Two of these per vehicle, 600 a year, guide a sprung drive unit on fixed 20 mm posts. Heights are from the underside of the 10 mm carrier plate that each hangs from, on the post's axis.

The plate has a 40 mm reamed hole and four M5 threads on a 52 mm circle. The post's bracket has inner faces at −102 and +25, and a web 30 mm from the axis; the threads lie at 45° to it. The rear post is set in slots, and can stand up to 2.8 mm nearer its web. The sleeve must stop the carrier after 10 mm down and 12 mm up.

Inside go two ball bushes, 32 x 42, as far apart as they fit, with a loose ring between; each takes up to 500 N sideways. Around it stands a spring of 42 mm inside diameter. Its support ring (bore 40, 2.5 thick) has its top at −83.75 and carries 260 N. The spring's upper seat, its top at −27, leaves a 41.5 mm gap.

The stops fix the length: −92 to +13, so 105 mm, and the sleeve's own ends meet the bracket. No separate stops are needed.

I turn it from free-cutting bar. The outside is 39.95, which fits the carrier's hole, the spring and its seat alike. The bore is 32, with a 2 mm lip of 28 at the bottom and a circlip groove near the top, so both bushes and the ring go in from above.

Near the bottom an outer groove takes a 40 mm circlip, on which the spring's support ring rests. There 2.75 mm of wall remains.

An 8 mm flange of 64 mm bolts up against the carrier. Its radius of 32 would hit the web at 30, so a flat at 26 leaves 4 mm, or 1.2 mm where the rear post is set nearest its web. With the carrier right down, the flange's screw heads, 5 mm high, still clear the spring's upper seat by 4 mm.

The model, in FreeCAD:

```python
"""Sleeve. Its spigot centres it in the carrier; the flange's flat lies toward the bracket's web, at -y.

z is up from the floor: the carrier's underside is at z = 132.
"""

import math
import FreeCAD as App
import Part
from FreeCAD import Vector

CLEAR = {3: 3.4, 4: 4.5, 5: 5.5, 6: 6.6}
LEAD_IN = 0.5
FLOAT, OVERLIFT = 10, 2
POST_BUSH, POST_BUSH_RIM = (32, 42), 28  # LM20UU: outside and length; the bore of what bears on its ends
POST_BRACKET = 5
POST_BRACKET_Z = (25, 162)
POST_Z = (POST_BRACKET_Z[0] + POST_BRACKET, POST_BRACKET_Z[1] - POST_BRACKET)
CARRIER_Z = 142
CARRIER_T = 10
CARRIER_END = 26
SLEEVE_D, SLEEVE_LIP, SLEEVE_FLANGE, SLEEVE_FLANGE_T, SLEEVE_PCD = 40, 2, 64, 8, 52  # its four M5 keep the flange shut up to 250 N m
SLEEVE_Z = (POST_Z[0] + FLOAT, POST_Z[1] - FLOAT - OVERLIFT)
POST_BUSH_Z = (SLEEVE_Z[0] + SLEEVE_LIP, SLEEVE_Z[1] - 4 - POST_BUSH[1])
SLEEVE_GROOVE, BUSH_GROOVE = (37.5, 1.85, SLEEVE_Z[0] + 4), (33.7, 1.3, POST_BUSH_Z[1] + POST_BUSH[1])  # DIN 471 40, DIN 472 32


def ring_of(pcd, count, start=0):
    return [(pcd / 2 * math.cos(a), pcd / 2 * math.sin(a)) for a in (math.radians(start + 360 * k / count) for k in range(count))]


def block(x0, x1, y0, y1, z0, z1):
    return Part.makeBox(x1 - x0, y1 - y0, z1 - z0, Vector(x0, y0, z0))


def stepped(start, *steps, edge=LEAD_IN, bore=False):
    """The (diameter, z) outline of steps (diameter, up to z) from z = start, with its free edges chamfered."""
    points, sign = [], 1 if bore else -1
    for k, (d, end) in enumerate(steps):
        before, after = (0 <= j < len(steps) and sign * (steps[j][0] - d) < 0 for j in (k - 1, k + 1))
        points += [(d, start)] if before else [(d + 2 * sign * edge, start), (d, start + edge)]
        points += [(d, end)] if after else [(d, end - edge), (d + 2 * sign * edge, end)]
        start = end
    return points


def turned(outline):
    """The piece revolved about z from a closed (diameter, z) outline."""
    points = [Vector(d / 2, 0, z) for d, z in outline]
    section = Part.Face(Part.makePolygon(points + points[:1]))
    return section.revolve(Vector(0, 0, 0), Vector(0, 0, 1), 360)


def groove(d, width, z, to):
    """A groove from z up, between its floor d and the diameter to."""
    return turned([(d, z), (to, z), (to, z + width), (d, z + width)])


SLEEVE_FLANGE_Z = CARRIER_Z - CARRIER_T
SLEEVE = (stepped(SLEEVE_Z[0], (SLEEVE_D - 0.05, SLEEVE_FLANGE_Z - SLEEVE_FLANGE_T), (SLEEVE_FLANGE, SLEEVE_FLANGE_Z), (SLEEVE_D - 0.05, SLEEVE_Z[1])),
          stepped(SLEEVE_Z[0], (POST_BUSH_RIM, POST_BUSH_Z[0]), (POST_BUSH[0], SLEEVE_Z[1]), bore=True))

outside, bore = SLEEVE
sleeve = turned(outside + bore[::-1])
sleeve = sleeve.cut(groove(*SLEEVE_GROOVE, SLEEVE_D + 2))
sleeve = sleeve.cut(groove(*BUSH_GROOVE, POST_BUSH[0] - 2))
sleeve = sleeve.cut(block(-SLEEVE_FLANGE, SLEEVE_FLANGE, -SLEEVE_FLANGE, -CARRIER_END, *SLEEVE_Z))
for x, y in ring_of(SLEEVE_PCD, 4, 45):
    sleeve = sleeve.cut(Part.makeCylinder(CLEAR[5] / 2, SLEEVE_FLANGE_T + 2, Vector(x, y, SLEEVE_FLANGE_Z - SLEEVE_FLANGE_T - 1)))

result = sleeve
Part.show(result)
```
